Each end of a driven film roller needs a piece that joins its tube to its shaft. The tube is drawn steel, 60 mm outside and 56 mm inside. The shaft is a 16 mm drawn bar that runs right through. Take the tube's end as zero.

A 5 mm cross pin, 55 mm long, goes through plug and shaft, 14 mm inside the tube. It is driven in through a hole in the tube, and ends 0.5 mm short of the tube's bore on each side. Outside, the inner ring of a 15 × 35 × 11 mm ball bearing, or a 20 mm spacer at the other end, starts 3 mm beyond the tube. The bearing's outer ring stands still and must not be touched.

The film loads each end with 200 N, and the roller passes up to 13 N·m at 300 rpm. Once joined, the roller goes into a mould where rubber is cured on it at about 160 °C. The volume is 800 a year.

Curing at 160 °C rules out a plastic plug. I turn it from 6061 aluminium, which is light and machines quickly. It also expands more than the steel tube, so the fit tightens in the mould.

The plug goes 24 mm into the tube. Its outside is 56.08 mm and knurled, so that it grips a drawn bore that varies; a short taper leads it in. A 60 mm rim, 2 mm thick, stops it at the tube's end and lies flush with the outside, which gives the rubber a clean edge.

A 20 mm hub stands 1 mm proud of the rim. It touches the bearing's inner ring alone.

The bore is reamed to 16.03 mm, to slide along the drawn shaft. Between plug and shaft, torque goes through the pin: 13 N·m across 16 mm is 0.8 kN on each of its two sections, even if the other end's pin takes nothing.

Between tube and plug, a 55 mm pin carries nothing, because it misses the tube by 0.5 mm on each side. That leaves the knurl alone, and a drawn bore can come out wider than its 56.08 mm. So I ask the roller's designer for a 60 mm pin, in a 5 mm hole through both tube walls. It ends in both walls, flush with the outside, and each takes 0.2 kN. No roller should be made with the shorter pin. The plug's own hole runs right across, and takes the 60 mm pin as it is.

The model, in CadQuery:

```python
"""Roller plug."""

import cadquery as cq

SHAFT_D = 16
PLUG_L, PLUG_RIM, PLUG_HUB, PLUG_PIN, PIN_D = 24, 2, 3, 14, 5  # the plugs in a roller's tube: length, shoulder, hub, and their cross pin from the tube's end

PLUG_R, PLUG_BORE = 56.08 / 2, SHAFT_D + 0.03

r, bore = PLUG_R, PLUG_BORE / 2
plug = (
    cq.Workplane("XZ")
    .polyline([
        (bore, -PLUG_L),
        (r - 0.8, -PLUG_L),
        (r, 1.5 - PLUG_L),
        (r, 0),
        (30, 0),
        (30, PLUG_RIM),
        (10, PLUG_RIM),
        (10, PLUG_HUB),
        (bore, PLUG_HUB),
    ])
    .close()
    .revolve(360, (0, 0, 0), (0, 1, 0))
)
pin_hole = (
    cq.Workplane("YZ", origin=(0, 0, -PLUG_PIN))
    .circle(PIN_D / 2)
    .extrude(2 * r, both=True)
)

result = plug.cut(pin_hole)
```
